- **Job:** a closed plastic controller is pushed into a door cut-out from the front. Four of these parts, fitted by hand from behind, pull its rim onto the door and keep a gasket squeezed.
- **Controller wall:** 2 mm thick, with a window 10.4 wide and 6.5 high (front to back). The window's rear edge is the datum; it lies 10 mm behind the door's inner face.
- **Door:** its cut-out edge stands 1 mm outside the controller's wall, with plain sheet beyond.
- **Screw:** one M4 x 25 per part, driven from behind. Its tip bears on the door.
- **Fitting:** the controller stays closed, and the part may not fall out once the screw is tight.
- **Surroundings:** mains wiring nearby, so it must insulate and be of flame class V-0.
- **Volume:** 4,000 a year.

The part is a small hook with a threaded block, moulded in glass-filled V-0 nylon, which insulates and holds a thread.

The hook goes through the window and then drops behind the wall. Neck and lip together are 6 mm high, so they pass the 6.5 mm window; the lip then hangs 2.5 mm behind the edge. The neck, 3.5 mm thick and 10 wide, bears on the window's rear edge.

The screw sits 4.5 mm outside the wall, so its whole tip lands on the door. That offset tries to tip the clamp. The block therefore reaches 5.5 mm behind the edge and leans on the wall's outside, while the lip holds from inside.

The block is 9 mm deep and threaded right through, more than twice the screw's diameter. The hole is cored at 3.3 mm and tapped afterwards. A flat front face gives a simple parting line.

CAD program (build123d, mm):

```python
"""Controller clamp. Hooks into a window of the closed controller, whose rear edge is the origin; its screw bears on the door and draws the bezel onto it.

hole: drawn here at the thread's outside diameter; the moulding has it at the core size, 3.3."""

from build123d import *

DRAFT = 0.5
M4 = 4
CTRL_SIDE = 2
CLAMP, CLAMP_NECK, CLAMP_LIP, CLAMP_PLAY = (9, 10, 9), 3.5, (2, 2.5), 0.1  # the block; the hook's thickness, and its lip's thickness and length


def level(z):
    return Plane.XY.offset(z)


def span(x0, x1, y0, y1, r=0):
    """A rectangle by its edges."""
    with BuildSketch() as s:
        with Locations(((x0 + x1) / 2, (y0 + y1) / 2)):
            Rectangle(abs(x1 - x0), abs(y1 - y0))
        if r:
            fillet(s.vertices(), r)
    return s.sketch


hole = M4

(long, wide, high), (lip, lip_l), inside = CLAMP, CLAMP_LIP, -CTRL_SIDE - CLAMP_PLAY
with BuildPart() as p:
    for x0, x1, deep in ((-CLAMP_PLAY, long, high), (inside - lip, long, CLAMP_NECK), (inside - lip, inside, CLAMP_NECK + lip_l)):
        extrude(level(CLAMP_NECK) * span(x0, x1, -wide / 2, wide / 2), -deep, taper=DRAFT)
    with Locations((long / 2, 0)):
        Hole(hole / 2)

result = p.part
```
